Design the chamber that surrounds a centrifuge's rotor, keeps spilt samples off the electrics below and leads the rotor's air away. Datum: the spindle axis, with z = 0 on top of the support posts; mm.
- Three posts, M4, evenly spaced on radius 95, one of them straight in front of the axis. Their screws come from above, each with a nylon sealing washer 9 across and 0.8 thick.
- The rotor is 232 in diameter, between z 30 and 129, and sways on soft mounts; keep at least 5 clear.
- The motor, 80 in diameter, rises through the floor to z 43 and sways too. A rubber boot with a 108.4 bore, its foot at z 4.5, must seal round this opening.
- Deck: top at z 143, with a 256 hole. A rubber seal, 1.5 thick when squeezed, lies on it and grips a rim 262 across and 3 thick.
- Steel guard ring: 257 inside, z 21 to 139.
- Air leaves through a 31 hole in the base, 92 behind the axis, z −62 to −60.
- Holds the contents of twelve 15 ml tubes.
- Wiped with 70% ethanol; mains parts lie beneath.
- 2,000 a year.

Spills must stay in and air must get out, so both openings in the floor have collars 10 mm high. Up to their rims the bowl holds over 0.3 l, against 12 x 15 ml = 0.18 l in the tubes.

It is one injection moulding in PC-ABS V0, flame-retardant because mains parts lie below. The main wall is 3 mm throughout and leans about 1° to leave the mould. It still clears the rotor by 6 mm at its widest. The floor meets the wall in a 12 mm inside radius, which wipes clean.

The motor opening is 104 mm wide and leaves 12 mm round the motor for its sway. Its collar, 110 mm outside, stretches the boot.

The chimney is moulded on. It runs 77 mm, from the collar's rim to 2 mm below the base, so moist air passes the electrics in a closed duct.

The post holes are 5.5 mm for M4 screws, which leaves 0.75 mm each way to centre the bowl in the deck. They lie in the wet part of the floor, so the nylon washers under the screws' heads must seal them. A flat 1 mm deep on the flange keeps the gate's scar off the seal.

The part in FreeCAD (millimetres):

```python
"""Bowl. The origin is on the spindle axis, 82 mm below the top of the support posts; y points to the rear."""

import math

import FreeCAD as App
import Part
from FreeCAD import Vector

WALL = 3
INSIDE_R = WALL / 2  # at the foot of the motor opening's collar
BOWL_R = 124
Z_FLOOR, Z_FLANGE, FLANGE_R = 82, 226.5, 131
COLLAR_R, COLLAR_H = 55, 10
GATE_FLAT = FLANGE_R - 1  # a flat on the flange keeps the gate's scar off the rim seal
VENT, VENT_D, VENT_WALL, Z_VENT = Vector(0, 92, 0), 25, 2, 18  # a chimney that leads the chamber's air out under the base
THIRDS = [App.Rotation(Vector(0, 0, 1), a) for a in (30, 150, 270)]
POSTS = [third.multVec(Vector(95, 0, 0)) for third in THIRDS]


def turned(*points):
    """A solid of revolution about z from (r, z) corners, or (r, z, radius) for a rounded corner."""
    corners = [Vector(p[0], 0, p[1]) for p in points]
    edges, ends = [], []
    for i, p in enumerate(points):
        corner = corners[i]
        if len(p) == 2:
            ends.append((corner, None, corner))
            continue
        radius = p[2]
        back = (corners[i - 1] - corner).normalize()
        ahead = (corners[(i + 1) % len(corners)] - corner).normalize()
        half = back.getAngle(ahead) / 2
        reach = radius / math.tan(half)
        middle = corner + (back + ahead).normalize() * (radius / math.sin(half) - radius)
        ends.append((corner + back * reach, middle, corner + ahead * reach))
    for i, (start, middle, end) in enumerate(ends):
        edges.append(Part.LineSegment(ends[i - 1][2], start).toShape())
        if middle is not None:
            edges.append(Part.Arc(start, middle, end).toShape())
    return Part.Face(Part.Wire(edges)).revolve(Vector(0, 0, 0), Vector(0, 0, 1), 360)


floor, rim, low_r = Z_FLOOR + WALL, Z_FLANGE + WALL, BOWL_R - 2.6
bowl = turned((COLLAR_R - WALL, Z_FLOOR), (low_r + WALL, Z_FLOOR, 15), (BOWL_R + WALL, Z_FLANGE, 0.8), (FLANGE_R, Z_FLANGE), (FLANGE_R, rim), (BOWL_R, rim, 2),
              (low_r, floor, 15 - WALL), (COLLAR_R, floor, INSIDE_R), (COLLAR_R - 0.1, floor + COLLAR_H), (COLLAR_R - WALL - 0.15, floor + COLLAR_H))
bowl = bowl.cut(Part.makeBox(2 * FLANGE_R, FLANGE_R, 2 * rim, Vector(-FLANGE_R, -GATE_FLAT - FLANGE_R, 0)))

r, mouth = VENT_D / 2, floor + COLLAR_H  # its collar holds spills back
chimney = turned((0, Z_VENT), (r + VENT_WALL - 0.7, Z_VENT), (r + VENT_WALL, Z_FLOOR), (r + VENT_WALL + 0.2, Z_FLOOR), (r + VENT_WALL, mouth), (0, mouth))
bore = turned((0, Z_VENT), (r - 0.7, Z_VENT), (r, mouth), (0, mouth))
bowl = bowl.fuse(chimney.translated(VENT)).removeSplitter()
bowl = bowl.cut(bore.translated(VENT)).removeSplitter()
bowl = bowl.makeFillet(1, [e for e in bowl.Edges if isinstance(e.Curve, Part.Circle) and Z_FLOOR - 0.1 < e.Curve.Center.z < floor + 0.1
                           and r + 1 < e.Curve.Radius < VENT_D and e.Length > 50])

for post in POSTS:
    bowl = bowl.cut(Part.makeCylinder(2.75, WALL, post + Vector(0, 0, Z_FLOOR)))  # play, to centre the bowl in the deck

result = bowl
Part.show(result)
```
